A toy robot looks out through a pair of goggles on its curved face. Behind them two printed drums turn to change the expression.

From the middle of the eye axis (x across, y up, z forward):

- Drums: 20.5 mm radius about the x axis, from 8.4 to 30.4 mm either side. Each shows a quarter of its circumference at a time.
- Face: 35 mm forward at its middle, 86.6 mm wide, with a recess 0.8 mm deep that will be cut to the goggles' outline, and openings for whatever reaches inward.
- On the centre line the face has 2.8 mm holes at y 11.5 and -3.6. Flat pads behind them lie at z 31.4 and 32.4.
- The inside of the head must not show round the drums.
- A child may pull at any edge with 70 N. No sharp edges.
- 60,000 a year.

The part is one curved ABS plate, coloured through, that follows the face. It stands 1.2 mm proud and sits nearly 0.8 mm deep, so its edge is in the recess and gives little hold to fingernails. The front edges are rounded to 1 mm.

Each window is 18.8 × 25.5 mm at the drum, within the 32 mm quarter that one picture can fill. It widens outward by 5 degrees, which frees the mould and opens the view. A 1.3 mm tube wall runs inward round each window and stops 0.8 mm short of the drum. This hides the inside of the head without rubbing on the print.

Two 2.6 mm pegs pass through the face and are heat-staked to 4.4 mm heads on the pads. A 70 N pull at one side levers on the other and doubles: 140 / (2 × 5.3 mm²) = 13 MPa, or 26 if one peg takes it all. Staking needs no screw, and nothing shows in front.

With the pegs alone, the plate would not stand that pull. Between the eyes it is 24.7 mm high and 2 mm thick, and 70 N at an outer edge, 35 mm from the pegs, would bend it there with 70 × 35 / (24.7 × 2² / 6) = 149 MPa, while ABS yields at about 40. So solvent cement also joins the plate to the floor of the recess, all round both windows; the face is ABS too. The rim there is about 3 mm wide, so 70 N at its edge, spread over 20 mm, loads the joint with 4 × 70 / (3 × 20) = 4.7 MPa, which a sound cemented joint in ABS bears. The pegs are staked first, because the solvent's vapour can catch fire at a hot tool. Thin cement is then run in from behind, round both tubes, and the pegs and a padded clamp hold the plate down while it sets.

The part in build123d (millimetres):

```python
"""Goggles."""

import math
from bisect import bisect
from functools import cache
from itertools import accumulate
from build123d import *

WALL = 2.0
SHELL_DRAFT = 1.5
DRAFT = 0.7
FAR = 45  # above every shell
HEAD_HALF_W, HEAD_TOP, HEAD_CHIN, HEAD_FULL = 43.3, 36.5, 34.2, 3.1
FACE = (35, 3.0)
HEAD_STATIONS = (0, 10, 18, 25, 31, 35.5, 39, 41.3, 42.6)
GOGGLES = ((0, -7.1), (2.8, -7.1, 3), (11, -16.4, 7), (35.3, -16.5, 9.5), (35.3, 19.5, 11), (11.5, 23.7, 6), (3.8, 17.6, 4), (0, 17.6))
GOGGLE_PROUD, GOGGLE_SUNK = 1.2, 0.8
WINDOW = (9.6, 28.4, -10.7, 14.8, 5.5)  # at the drum: from, to, bottom, top, corner
WINDOW_Z, WINDOW_FLARE, TUNNEL_WALL = 17, 5, 1.3
GOGGLE_PEGS, PEG_D, PEG_HEAD_D, PEG_HEAD_H = (11.5, -3.6), 2.6, 4.4, 1.0
DRUM_R = 20.5
DRUM_GAP = 0.8
ALONG_X = Rot(0, 90, 0)


def tan(degrees):
    return math.tan(math.radians(degrees))


def rect(x0, x1, y0, y1, r=0):
    return (x0, y0, r), (x1, y0, r), (x1, y1, r), (x0, y1, r)


def both(half):
    """An outline from its right half."""
    half = [p for p in half if p[0]]
    return *half, *((-p[0], *p[1:]) for p in half[::-1])


def turns(points):
    """Each corner (x, y, radius) of an outline, with the ways to its neighbours."""
    spots = [Vector(*p[:2]) for p in points]
    for k, p in enumerate(points):
        yield spots[k], (spots[k - 1] - spots[k]).normalized(), (spots[(k + 1) % len(spots)] - spots[k]).normalized(), p[2] if len(p) > 2 else 0


def inset(points, by):
    """The outline drawn in all round."""
    hand = math.copysign(1, sum(a[0] * b[1] - a[1] * b[0] for a, b in zip(points, (*points[1:], points[0]))))
    out = []
    for spot, back, on, r in turns(points):
        a, b = Vector(back.Y, -back.X) * hand, Vector(-on.Y, on.X) * hand
        moved = spot + (a + b) * (by / (1 + a.dot(b)))
        out.append((moved.X, moved.Y, r and max(r - by * math.copysign(1, on.cross(back).Z * hand), 0.2)))
    return out


def outline(points, z=0):
    """A closed wire through corners (x, y) or (x, y, radius)."""
    ends, edges = [], []
    for spot, back, on, r in turns(points):
        spot, half = spot + Vector(0, 0, z), math.radians(back.get_angle(on)) / 2
        a, b = (spot + way * (r / math.tan(half)) for way in (back, on))
        ends.append((a, b, r and Edge.make_three_point_arc(a, spot + (back + on).normalized() * (r / math.sin(half) - r), b)))
    for (_, b, arc), (a, _, _) in zip(ends, (*ends[1:], ends[0])):
        edges += [arc, Edge.make_line(b, a)] if arc else [Edge.make_line(b, a)]
    return Wire(edges)


def prism(points, z0, z1, draft=DRAFT):
    """The outline at z0, narrowing by its draft toward z1 (widening, if that is negative)."""
    if not draft:
        return Solid.extrude(Face(outline(points, z0)), (0, 0, z1 - z0))
    return Solid.make_loft([outline(points, z0), outline(inset(points, abs(z1 - z0) * tan(draft)), z1)], ruled=True)


def turned(profile):
    """A body of revolution about Z from corners (radius, z) or (radius, z, corner radius)."""
    return Solid.revolve(Plane.XZ * Face(outline(profile)), 360, Axis.Z)


def peg(at, d, z0, z1, draft=DRAFT):
    """A round peg, d across at z0."""
    return Pos(*at[:2]) * turned(((0, z0), (d / 2, z0), (d / 2 - abs(z1 - z0) * tan(draft), z1), (0, z1)))


def even(rows, count=18):
    """Rows at even steps, on curves that pass through the given ones and never overshoot them."""
    steps = [math.hypot(b[0] - a[0], max(abs(v - u) for u, v in zip(a[1:4], b[1:4]))) for a, b in zip(rows, rows[1:])]
    rates = [[(v - u) / h for u, v in zip(a, b)] for a, b, h in zip(rows, rows[1:], steps)]
    slopes = [rates[0], *([2 * p * q / (p + q) if p * q > 0 else 0 for p, q in zip(a, b)] for a, b in zip(rates, rates[1:])), rates[-1]]
    out, count = [], min(count, 2 * len(rows) - 1)
    for i in range(count):
        s, k = i * sum(steps) / (count - 1), 0
        while k < len(steps) - 1 and s > steps[k]:
            s, k = s - steps[k], k + 1
        t, h = s / steps[k], steps[k]
        out.append([(1 + 2 * t) * (1 - t) ** 2 * a + t * (1 - t) ** 2 * h * p + t * t * (3 - 2 * t) * b + t * t * (t - 1) * h * q
                    for a, b, p, q in zip(rows[k], rows[k + 1], slopes[k], slopes[k + 1])])
    return out


def laid(rows, wall):
    """Even rows of the surface that lies one wall inside, each with the slope that gives its draft."""
    rows, out = even(rows), []
    for k, (y, x0, x1, depth, n) in enumerate(rows):
        a, b = rows[max(k - 1, 0)], rows[min(k + 1, len(rows) - 1)]
        tilts = [math.atan2(grows, b[0] - a[0]) for grows in (a[1] - b[1], b[2] - a[2], b[3] - a[3])]
        shift = wall * math.sin(sum(tilts) / 3)
        left, right, top = ((wall - shift * math.sin(t)) / math.cos(t) for t in tilts)
        out.append((y + shift, x0 + left, x1 - right, depth - top, n, tan(SHELL_DRAFT) * min(1 / math.cos(max(map(abs, tilts[:2]))), 4)))
    return out


def arch(y, x0, x1, depth, n, slope, foot):
    """A section at y, from x0 over to x1. n: 2 is an ellipse, 3 full, 5 nearly square."""
    middle, half, high = (x0 + x1) / 2, (x1 - x0) / 2 + slope * foot, depth + foot
    lean, angles = slope * high, [k * math.pi / 400 for k in range(401)]
    rise = [math.sin(t) ** (2 / n) if 0 < k < 400 else 0 for k, t in enumerate(angles)]
    fine = [(middle + (half - lean * r) * math.copysign(abs(math.cos(t)) ** (2 / n), math.cos(t)), y, high * r - foot) for t, r in zip(angles, rise)]
    run = [0, *accumulate(math.dist(a, b) for a, b in zip(fine, fine[1:]))]
    spots = [(bisect(run, s := run[-1] * k / 14) - 1, s) for k in range(1, 14)]
    points = [fine[0], *([a + (b - a) * (s - run[i]) / (run[i + 1] - run[i]) for a, b in zip(fine[i], fine[i + 1])] for i, s in spots), fine[-1]]
    ways = [Vector(-lean, 0, way * high).normalized() * (run[-1] / 14) for way in (1, -1)]
    return Wire([Edge.make_spline([Vector(*p) for p in points], ways, parameters=list(range(15)), scale=False), Edge.make_line(fine[-1], fine[0])])


@cache
def hull(rows, wall=0, foot=0):
    """A sculpted half body along Y through rows (y, x0, x1, depth, fullness). With wall: what lies so far inside; foot: how far it passes the parting plane."""
    return Solid.make_loft([arch(*row, foot) for row in laid(rows, wall)])


def head_rows(side):
    depth, n = side
    places = (*(-y for y in HEAD_STATIONS[:0:-1]), *HEAD_STATIONS)
    sizes = [(1 - (abs(y) / HEAD_HALF_W) ** HEAD_FULL) ** (1 / HEAD_FULL) for y in places]
    return tuple((y, -HEAD_CHIN * s, HEAD_TOP * s, depth * s, 2 + (n - 2) * s) for y, s in zip(places, sizes))


def head_hull(side, wall=0, foot=0):
    return Rot(0, 0, 90) * hull(head_rows(side), wall, foot)


def tunnel(wall=0):
    """The flaring shaft through which the left eye is seen."""
    return prism(inset(inset(rect(*WINDOW), (WINDOW_Z - 10) * tan(WINDOW_FLARE)), -wall), 10, FAR, -WINDOW_FLARE)


def pair(body):
    return [body, body.mirror(Plane.YZ)]


def peg_seat(y):
    """The level of the flat pad inside the face on which a peg of the goggles is staked."""
    return FACE[0] - WALL - 0.5 - 0.008 * y * y


staked = True

with BuildPart() as goggles:
    add(prism(both(GOGGLES), 12, FAR, 0))
    add(head_hull(FACE, -GOGGLE_PROUD), mode=Mode.INTERSECT)
    add(head_hull(FACE, GOGGLE_SUNK - 0.03, 1).cut(*pair(tunnel(TUNNEL_WALL))), mode=Mode.SUBTRACT)
    add([*pair(Pos(0, 0, -0.01) * tunnel()), ALONG_X * peg((0, 0), 2 * (DRUM_R + DRUM_GAP), -FAR, FAR, 0)], mode=Mode.SUBTRACT)
    front = max(goggles.faces().filter_by(lambda f: f.normal_at().Z > 0.9 and f.center().Z > FACE[0] - 8), key=lambda f: f.bounding_box().max.Z)
    fillet(front.edges(), 1)
    # Two pegs, staked inside the face before the plate is cemented to its recess round both windows
    for y in GOGGLE_PEGS:
        tail = 0.5 if staked else PEG_HEAD_H * (PEG_HEAD_D / PEG_D) ** 2
        add(peg((0, y), PEG_D, peg_seat(y) - tail, peg_seat(y) + WALL + 0.6, 0))
        if staked:
            add(peg((0, y), PEG_HEAD_D, peg_seat(y) - PEG_HEAD_H, peg_seat(y), 0))

result = goggles.part
```
